- This is the stiff core of a gripper's soft fingertip. Datum: top face of the arm's boss, up positive.
- Arm: boss 16.5 mm across with an 8 mm locating bore 4.5 deep. An M4 screw comes up the axis and ends at +4 mm.
- Soft sleeve: 17 mm outside, 38 mm long and closed at the top. Its 10.4 mm bore is 35 deep and must be stretched by about 0.6 mm. A bead of 2 mm section sits 32.5 mm from its open end. The open end belongs at +2 mm.
- Load: 100 N sideways at +21 mm, from any side.
- The sleeve must not creep off, and is replaced by hand.
- Indoors, wiped clean. The pin swings with the arm, so mass counts.
- 900 pieces a year.

Stainless 303 stands wiping without a coating and turns well from bar. The pin is made in two chuckings: body and bore first, then spigot and thread.

The sleeve sets the 11 mm body, 35 mm long, which stretches its bore by 0.6 mm. A groove 2 mm wide and 0.5 deep, 32.5 mm above the collar, takes the bead and keeps the sleeve on. The top edge is chamfered 0.5 mm so that the sleeve starts easily.

A collar of 16.5 × 2 mm matches the arm's boss and gives the sleeve a flat end stop. It also spreads the side load over the boss. The 8 mm spigot, 4 mm long, only locates. The M4 screw gets 8 mm of thread, two diameters.

At the collar the load bends the pin with 100 × 19 = 1.9 N m, about 15 MPa. That leaves room to hollow it: an 8 mm bore, 29 mm deep, removes about 12 g and leaves 1.5 mm of wall, 1 mm at the groove.

The pin's only vent is its thread, and a plain M4 screw plugs it: a new sleeve then squeezes its 3 cm³ of air into the pin's 1.5 cm³, up to 2 bar above the room's pressure, which pushes the sleeve off with up to 19 N. So the arm's designer is asked for an M4 screw with a 1 mm hole along its whole axis, as sold for vacuum work. The pin's bore runs down into the thread, so the air leaves through that hole and the screw stays in when a sleeve is replaced.

The model, in CadQuery:

```python
"""Fingertip pin."""

import cadquery as cq

EDGE = 0.3  # broken edges and small lead-ins
LEAD_IN = 0.5  # at the top edge, where the sleeve starts
SPIGOT_PLAY = 0.04
BOSS_D = 16.5
TIP_SPIGOT_D = 8
TIP_SPIGOT_L = 4
COLLAR_T = 2
PIN_D, PIN_L, PIN_BORE, PIN_BORE_L = 11, 35, 8, 29
GROOVE_W, GROOVE_DEPTH, GROOVE_Z = 2, 0.5, 32.5  # in the pin, for a bead that keeps the sleeve on

groove = (
    cq.Workplane("XY")
    .workplane(offset=COLLAR_T + GROOVE_Z)
    .circle(BOSS_D / 2)
    .circle(PIN_D / 2 - GROOVE_DEPTH)
    .extrude(GROOVE_W / 2, both=True)
)

pin = (
    cq.Workplane("XY")
    .circle(BOSS_D / 2)
    .extrude(COLLAR_T)
    .faces("<Z")
    .workplane()
    .circle((TIP_SPIGOT_D - SPIGOT_PLAY) / 2)
    .extrude(TIP_SPIGOT_L)
    .faces("<Z")
    .edges()
    .chamfer(EDGE)
    .faces(">Z")
    .workplane()
    .circle(PIN_D / 2)
    .extrude(PIN_L)
    .faces(">Z")
    .edges()
    .chamfer(LEAD_IN)
    .cut(groove)
    .faces(">Z")
    .workplane()
    .cboreHole(4, PIN_BORE, PIN_BORE_L)  # open to the thread, so that the sleeve's air gets out through the 1 mm hole along the M4 screw
)

result = pin
```
